In a small robot gripper, one gear on a hobby servo moves two jaws in opposite directions. Distances are along the servo's axis from the end of its collar.

- Servo: 21-tooth spline, 4.7 mm across, from 0 to 4.3 mm, with an M2 thread down its centre. It gives 0.1 N m and turns 180°.
- Racks: one each side, module 1, 20°, pitch lines 6 mm from the axis, teeth from 0.65 to 4.8 mm. Each travels 14 mm.
- The jaws pass in front from 5.2 mm on. Only a gusset on each reaches back, to 2.8 mm, and it stays at least 7.3 mm from the axis, its place with the jaws shut. The jaws leave a recess of 4 mm radius as far as 7.9 mm, and everything on the axis, screw head included, must stay inside it.
- Pupils often hold the gripper stalled on a block.
- It must come off for a servo change.
- 100 a year.

Pitch lines 6 mm from the axis at module 1 give 12 teeth. The 14 mm of travel then takes 14/6 rad, or 134°, which the servo covers.

The teeth are 4.2 mm wide and end at 4.7 mm, 0.5 mm before the jaws. Their tips, 7 mm from the axis, clear the gussets by 0.3 mm. Stalled, each rack takes 0.1/0.006/2 = 8.3 N. The tooth is 1.29 mm thick at its root, and a push at its tip has a lever of 2.25 mm. That is 6 × 8.3 × 2.25/(4.05 × 1.29²) = 17 MPa at the tooth root, which solid PLA, good for some 50 MPa along its layers, can take.

A 7.4 mm hub carries on to 5.7 mm, inside the jaws' recess. It covers the spline's end with a 1.4 mm web for the M2 centre screw to clamp on. A head 1.6 mm high then ends at 7.3 mm. Taking out that one screw frees the gear.

It is filament printed, solid, with its axis upright, so each layer holds the whole tooth outline. The socket is broached to the spline and has a lead-in.

The model, in FreeCAD:

```python
"""Gripper pinion. z runs along the servo's axis from the underside of its ears; the end of its collar is at COLLAR_TOP."""

import math
import FreeCAD as App
import Part
from FreeCAD import Vector

RUN = 0.2  # a side, at the mouth of the lead-in
EDGE = 0.4  # broken edges and lead-ins
CLEAR_D = 2.3
COLLAR_TOP = 10.6
SPLINE_TOP = 14.9
SPLINE_D = 4.7
SPLINE_ROOT_D = 4.2
SPLINE_TEETH = 21
HUB_START = COLLAR_TOP + 0.5  # where a gear begins on the spline
HUB_WEB = 1.4
SPLINE_PLAY = 0.05
MODULE, PRESSURE, THINNED = 1, 20, 0.12
PITCH = math.pi * MODULE
ADDENDUM = MODULE
DEDENDUM = 1.25 * MODULE
GRIP_PINION_TEETH, GRIP_PINION_W, GRIP_HUB_D = 12, 4.2, 7.4


def polar(r, degrees):
    return Vector(r * math.cos(math.radians(degrees)), r * math.sin(math.radians(degrees)), HUB_START)


def half_tooth(teeth, thinned, r):
    """Half the angle of an involute tooth at the radius r."""
    radius = teeth * MODULE / 2
    base = radius * math.cos(math.radians(PRESSURE))
    involute = lambda r: math.tan(math.acos(base / r)) - math.acos(base / r)
    return math.degrees((PITCH / 2 - thinned) / 2 / radius + involute(radius) - involute(max(r, base)))


def gear_outline(teeth, addendum, dedendum, thinned=THINNED):
    """Involute teeth; the first points at +x."""
    radius = teeth * MODULE / 2
    base = radius * math.cos(math.radians(PRESSURE))
    half = lambda r: half_tooth(teeth, thinned, r)
    root, tip = radius - dedendum, radius + addendum
    start = max(root, base)
    flank = [start, (start + tip) / 2, tip]
    edges = []
    for k in range(teeth):
        at, step = 360 * k / teeth, 360 / teeth
        if root < start:
            edges.append(Part.LineSegment(polar(root, at - half(root)), polar(start, at - half(start))).toShape())
        edges.append(Part.Arc(*[polar(r, at - half(r)) for r in flank]).toShape())
        edges.append(Part.Arc(polar(tip, at - half(tip)), polar(tip, at), polar(tip, at + half(tip))).toShape())
        edges.append(Part.Arc(*[polar(r, at + half(r)) for r in reversed(flank)]).toShape())
        if root < start:
            edges.append(Part.LineSegment(polar(start, at + half(start)), polar(root, at + half(root))).toShape())
        edges.append(Part.Arc(polar(root, at + half(root)), polar(root, at + step / 2), polar(root, at + step - half(root))).toShape())
    return Part.Face(Part.Wire(edges))


def serration(play=0):
    """The corners of the servo's spline."""
    return [polar((SPLINE_ROOT_D if k % 2 else SPLINE_D) / 2 + play, 180 * k / SPLINE_TEETH) for k in range(2 * SPLINE_TEETH)]


def spline_seat(top):
    """A gear's socket for a servo's spline, with its lead-in."""
    points = serration(SPLINE_PLAY)
    socket = Part.Face(Part.makePolygon(points + points[:1])).extrude(Vector(0, 0, top - HUB_START))
    lead_in = Part.makeCone(SPLINE_D / 2 + RUN, SPLINE_D / 2 + RUN - 2 * EDGE, 2 * EDGE, Vector(0, 0, HUB_START))
    return socket.fuse(lead_in)


pinion = gear_outline(GRIP_PINION_TEETH, ADDENDUM, DEDENDUM).extrude(Vector(0, 0, GRIP_PINION_W))
hub = Part.makeCylinder(GRIP_HUB_D / 2, SPLINE_TOP + HUB_WEB - HUB_START, Vector(0, 0, HUB_START))
pinion = pinion.fuse(hub).removeSplitter()
pinion = pinion.cut(spline_seat(SPLINE_TOP))
pinion = pinion.cut(Part.makeCylinder(CLEAR_D / 2, HUB_WEB, Vector(0, 0, SPLINE_TOP)))

result = pinion.removeSplitter()
Part.show(result)
```
